- Job: carries a 46 g quadcopter as a hovercraft on smooth floors and calm water. It must float with the fans stopped.
- Datum: x forward from the front rotors, y left, z up from the floor.
- Front rings: centres (0, ±27.5), outside radius 23, underside z = 28.5. Each has three bulges to radius 24.3, 24° wide, the first 68° inward from forward, then every 120°. Hold them by hand force.
- These rings' fans blow down, 16 g of thrust each. Their motors hang to z = 11.4.
- Tray between the rings: underside z = 28.5, half width 29.
- Battery under it: x −31.1 to −12.3, y ±21. Its holder, x −32.5 to −10.9, reaches down to z = 13.7. The holder's two ears, up to 7 wide on the middle line, run forward to x = −4.2 and aft over the stern deck; their screw heads reach down to z = 24.5. A rib under the tray stops the battery's left end: x −28.5 to −22.5, y 21 to 22.3, down to z = 23.5.
- Rear rings stand upright: axes along x at y = ±27.5, z = 32; x −57 to −50.5; lowest bulge z = 7.7. Steady them.
- Centre of mass: about x = −24.
- Room: 160 x 140 mm.
- 100,000 a year.

The hull must float, and a hollow one could leak, so it is solid closed-cell foam, moulded in a shut mould that parts at the widest line, 5.5 mm up. In expanded polypropylene of 20 g/l its 215 cm³ weigh 4.3 g, which is light enough for this toy.

The ring seats have a radius of 22.6, so the foam grips each 23 mm ring by 0.4, except where the tray takes the foam's place. A ledge below sets the height. Two shafts, drafted by 2°, lead the air into one chamber 3 mm deep inside a flat rim about 9 mm wide. The chamber runs from x = −69 to 23, which centres the cushion under the weight. Ahead of it the bottom rises toward the bow.

The stern deck lies at z = 11, with two troughs that wedge the upright rings' lowest bulges by 0.15 a side. A close pocket takes the battery and its holder, and foam rises round it to the tray to keep the cushion's air in. The outside is 145 x 124 mm.

The model, in CadQuery:

```python
"""Hull."""

from math import cos, radians, sin, tan
import cadquery as cq

SIDES = (-1, 1)  # right, left
ROTOR_Y = 27.5
RIM_Z = 35
FOLD_X, FOLD_Z = -53.5, 32
WAIST_X = FOLD_X / 2
WALL = 1.0
DRAFT = 0.8
DUCT_R = 23
DUCT_DEPTH = 6.5
BULGE_R, BULGE_ARC, BULGE_LEAD = 24.3, 24, 3
FRONT_CLOCK = 65
FLOOR_Z = RIM_Z - DUCT_DEPTH
NOSE_X = 5.6
WING_Y = 29
FINGER_ROOT_W = 7
FINGER_T = 2.8
BODY_SCREWS = [(-6.3, 0), (-35.5, 0)]
PACK_X = (-31.1, -12.3)
PACK_Y = 21
PACK_Z = (16.3, 28.3)
PLUG_X = -25.7
END_STOP = (6, 1.3, 5)  # the rib under the tray's left side that stops the battery: its size along x, y and z
BAY_PLAY, BAY_T, EAR_W = 0.2, 1.2, 4.6
BAY_FLOOR = PACK_Z[0] - BAY_PLAY
CATCH_X = -21.7
HULL_ROWS = [(0, 59.7, -78.3, 58.6), (1, 61.3, -79.9, 60.2), (2.8, 62.6, -81.2, 61.5), (5.5, 63.2, -81.8, 62.1), (9.5, 63, -81.6, 62), (14, 61.2, -80.2, 61.2),
             (17.5, 57.2, -77, 58.8), (20.5, 50.5, -71, 54.3), (23, 41, -62, 47.2), (25, 28.5, -48, 37), (26.3, 14, -32, 23)]
HULL_WIDEST_X, HULL_WIDEST_Z, BOW_FULLNESS, STERN_FULLNESS = -2, 5.5, 2.2, 4.8
STERN_DECK_Z, STEP_X = 11, -38.6
STEP_LINE = [(STEP_X, 0), (STEP_X, 28), (-40, 41), (-44, 49.5), (-52, 55.5), (-66, 59.5), (-90, 62)]
COLLAR_TOP, COLLAR_R, COLLAR_FLARE, COLLAR_ROUND = 31.8, 26.6, 0.19, 3
COLLAR_BLEND = 2.5
SEAT_R, SHAFT_R, FOAM_DRAFT = 22.6, 21.5, 2
CHAMBER_DEPTH, CHAMBER_RIM, CHAMBER_CORNER_R = 3, 9, 5
RAKE_X, RAKE_Z = 32, 4.6  # ahead of the chamber's rim the bottom rises to the bow, so that cushion and buoyancy lie under the weight
TROUGH_R, TROUGH_GRIP, TROUGH_FLARE = 24.8, 0.15, 25  # the raised rear rings dip into the stern deck, which wedges their lowest bulges
COAMING_X, COAMING_FOOT, COAMING_DRAFT = -36.3, 20, 5  # the foam rises to the tray's floor round the battery and shuts the cushion's air in
HOLD_Z, HOLD_PLAY = 13.1, 0.35  # floor of the battery's pocket, and the gap at its mouth
VENTS, VENT_D = [(37, -27), (37, 27), (53, -19), (53, 19), (56, 0)], 10  # marks of the mould's steam vents


def lean(height, angle=DRAFT):
    return height * tan(radians(angle))


def block(xs, ys, zs, taper):
    """A box between limits, drafted from the first of zs toward the second."""
    length, width = abs(xs[1] - xs[0]), abs(ys[1] - ys[0])
    inset = 2 * lean(abs(zs[1] - zs[0]), taper)
    return (
        cq.Workplane("XY", origin=(sum(xs) / 2, sum(ys) / 2, zs[0]))
        .rect(length, width)
        .workplane(offset=zs[1] - zs[0])
        .rect(length - inset, width - inset)
        .loft(ruled=True)
    )


def turned(profile, arc=(0, 360)):
    """An (r, z) outline revolved about z."""
    return (
        cq.Workplane("XZ")
        .polyline(profile)
        .close()
        .revolve(arc[1] - arc[0], (0, 0, 0), (0, 1, 0))
        .rotate((0, 0, 0), (0, 0, 1), arc[0])
    )


def sector(radii, zs, arc):
    return turned([(radii[0], zs[0]), (radii[1], zs[0]), (radii[1], zs[1]), (radii[0], zs[1])], arc)


def span(half, about=0.0):
    return (about - half, about + half)


def thirds(first):
    return [first + 120 * k for k in range(3)]


def hull_plan(z, bow, stern, beam):
    points = []
    for k in range(40):
        c, s = cos(radians(9 * k)), sin(radians(9 * k))
        length, n = (bow - HULL_WIDEST_X, BOW_FULLNESS) if c > 0 else (HULL_WIDEST_X - stern, STERN_FULLNESS)
        reach = (abs(c) ** n + abs(s) ** n) ** (-1 / n)
        points.append(cq.Vector(HULL_WIDEST_X + length * c * reach, beam * s * reach, z))
    return cq.Wire.assembleEdges([cq.Edge.makeSpline(points, periodic=True, parameters=list(range(41)))])


def air_chamber():
    """The shallow room under the hull that both shafts feed, inside one flat rim."""
    _, bow, stern, beam = HULL_ROWS[0]
    plans = []
    for z, rim in ((-1, CHAMBER_RIM - 0.3), (CHAMBER_DEPTH, CHAMBER_RIM + 0.9)):
        plan = (
            cq.Sketch()
            .face(hull_plan(0, bow - rim, stern + rim, beam - rim))
            .push([(RAKE_X - rim + bow / 2, 0)])
            .rect(bow, 2 * beam, mode="s")
            .reset()
        )
        slab = (
            cq.Workplane("XY", origin=(0, 0, z))
            .placeSketch(plan)
            .extrude(1)
            .faces(">X")
            .edges("|Z")
            .fillet(CHAMBER_CORNER_R)
        )
        plans.append(slab.faces("<Z").wires().val())
    return cq.Workplane(obj=cq.Solid.makeLoft(plans, True))


def pocket(xs, ys, floor):
    """A drafted pocket in the hull, so wide where the tray's floor covers it."""
    return block(xs, ys, (FLOOR_Z, floor), FOAM_DRAFT)


def vent_mark(skin, at):
    """The shallow ring and dots that one of the mould's steam vents leaves in the foam."""
    dots = [(0, 0)] + [(r * cos(radians(360 * k / n)), r * sin(radians(360 * k / n))) for r, n in ((1.7, 6), (3.3, 11)) for k in range(n)]
    inside = cq.Edge.makeLine(cq.Vector(*at, HULL_WIDEST_Z), cq.Vector(*at, RIM_Z)).intersect(hull_skin.val())
    point = cq.Vector(*at, max(v.Z for v in inside.Vertices()))
    return (
        cq.Workplane(cq.Plane(point, normal=skin.normalAt(point)))
        .workplane(offset=0.5)
        .circle(VENT_D / 2 + 0.2)
        .circle(VENT_D / 2 - 0.2)
        .extrude(-2)
        .pushPoints(dots)
        .circle(0.4)
        .extrude(-2)
        .cut(hull_skin.translate((-0.06, 0, -0.15)))
    )


BAY_X = (PACK_X[0] - BAY_PLAY, PACK_X[1] + BAY_PLAY)
BAY_MOUTH_Y = -7
BAY_REAR_Y = 13
EAR_Z = FLOOR_Z - FINGER_T

hull_skin = cq.Workplane(obj=cq.Solid.makeLoft([hull_plan(*row) for row in HULL_ROWS]))

step = (
    cq.Workplane("XY", origin=(0, 0, STERN_DECK_Z))
    .spline([(x, -y) for x, y in STEP_LINE[:0:-1]] + STEP_LINE)
    .close()
    .val()
)
well = (
    cq.Workplane(obj=cq.Solid.extrudeLinear(step, [], cq.Vector(lean(1, 6), 0, 1) * 25))
    .faces("<Z")
    .edges(">X")
    .fillet(3)
)

foot = HULL_ROWS[5][0]
collar = (
    turned([(0, foot), (COLLAR_R + COLLAR_FLARE * (COLLAR_TOP - foot), foot), (COLLAR_R, COLLAR_TOP), (0, COLLAR_TOP)])
    .edges(">Z")
    .fillet(COLLAR_ROUND)
)

coaming = (
    cq.Workplane("XY", origin=(COAMING_X / 2 - lean(FLOOR_Z - COAMING_FOOT, COAMING_DRAFT), 0, COAMING_FOOT))
    .placeSketch(cq.Sketch().rect(-COAMING_X, 2 * (WING_Y + 1)).vertices().fillet(7))
    .extrude(FLOOR_Z - COAMING_FOOT, taper=COAMING_DRAFT)
    .faces(">Z")
    .edges()
    .fillet(1.5)
)

part = hull_skin.cut(well)
skin = max(part.faces().vals(), key=lambda f: f.Area())
rim = [e for e in skin.Edges() if e.BoundingBox().zmin > HULL_WIDEST_Z and e.BoundingBox().xmax < WAIST_X]
part = part.newObject(rim).fillet(1.8)
part = part.union(collar.translate((0, ROTOR_Y, 0)))
part = (
    part.faces("%CONE")
    .edges()
    .filter(lambda e: e.geomType() != "LINE" and e.Center().z < FLOOR_Z)  # where the collar meets the hull
    .fillet(COLLAR_BLEND)
)
part = part.intersect(cq.Workplane("XY").box(200, 100, 100, centered=(True, False, True))).mirror("XZ", union=True)
part = part.union(coaming)
part = part.union(block(span(NOSE_X), span(COLLAR_BLEND), (FLOOR_Z, COAMING_FOOT), -FOAM_DRAFT))  # fills the cleft between the collars under the nose

# the underside: the bow's rake and the air chamber; all above them is closed foam
bow = HULL_ROWS[3][1] + 1
rake = cq.Workplane("XZ").polyline([(RAKE_X, -1), (RAKE_X, 0), (bow, RAKE_Z), (bow, -1)]).close().extrude(70, both=True)
part = part.cut(rake).cut(air_chamber())

# troughs for the raised rear rings
half, cone = DUCT_DEPTH / 2 - TROUGH_GRIP - lean(TROUGH_R - BULGE_R, TROUGH_FLARE), 5
trough = turned(
    [(TROUGH_R - cone, -half - lean(cone, TROUGH_FLARE)), (TROUGH_R, -half), (TROUGH_R, half), (TROUGH_R - cone, half + lean(cone, TROUGH_FLARE))]
).rotate((0, 0, 0), (0, 1, 0), 90)
for side in SIDES:
    part = part.cut(trough.translate((FOLD_X + RIM_Z - FOLD_Z - DUCT_DEPTH / 2, side * ROTOR_Y, FOLD_Z)))

# seats of the front rings, and the shafts down to the chamber
throat = SHAFT_R - lean(FLOOR_Z - HULL_WIDEST_Z, FOAM_DRAFT)
shaft = turned([(0, CHAMBER_DEPTH - 0.5), (throat + 0.6, CHAMBER_DEPTH - 0.5), (throat, HULL_WIDEST_Z), (SHAFT_R, FLOOR_Z), (SEAT_R, FLOOR_Z),
                (SEAT_R + 0.08, COLLAR_TOP - 0.6), (SEAT_R + 0.98, COLLAR_TOP + 0.3), (0, COLLAR_TOP + 0.3)])
bulge = sector((SHAFT_R - 1, BULGE_R + SEAT_R - DUCT_R), (FLOOR_Z, RIM_Z), span(BULGE_ARC / 2 + 0.5))
for side in SIDES:
    part = part.cut(shaft.translate((0, side * ROTOR_Y, 0)))
    for turn in thirds(-side * (FRONT_CLOCK + BULGE_LEAD)):
        part = part.cut(bulge.rotate((0, 0, 0), (0, 0, 1), turn).translate((0, side * ROTOR_Y, 0)))

# room for the tray; under it a close pocket for the battery, whose front corners stand in the shafts, and for its stop, its holder and the holder's ears
part = part.cut(block((STEP_X, NOSE_X + 0.3), span(WING_Y + 0.6), (FLOOR_Z, RIM_Z), -FOAM_DRAFT))
gap, walls = HOLD_PLAY, WALL + lean(FLOOR_Z - BAY_FLOOR + BAY_T) + HOLD_PLAY
part = (
    part.cut(pocket((PACK_X[0] - gap, PACK_X[1] + gap), span(PACK_Y + gap), HOLD_Z))
    .cut(pocket(span(END_STOP[0] / 2 + gap, PLUG_X + 0.2), (0, PACK_Y + END_STOP[1] + gap), FLOOR_Z - END_STOP[2] - gap))
    .cut(pocket((BAY_X[0] - walls, BAY_X[1] + walls), (BAY_MOUTH_Y - 2 * gap, BAY_REAR_Y + 2 * gap), HOLD_Z))
    .cut(pocket((CATCH_X, BAY_X[1] + walls), span(BAY_REAR_Y), HOLD_Z))
    .cut(pocket((STEP_X - 5, CATCH_X), span(FINGER_ROOT_W / 2 + gap), EAR_Z - 1.5))
    .cut(pocket((CATCH_X, BODY_SCREWS[0][0] + EAR_W / 2 + gap), span(EAR_W / 2 + gap), EAR_Z - 1.5))
)
for at in VENTS:
    part = part.cut(vent_mark(skin, at))

result = part
```
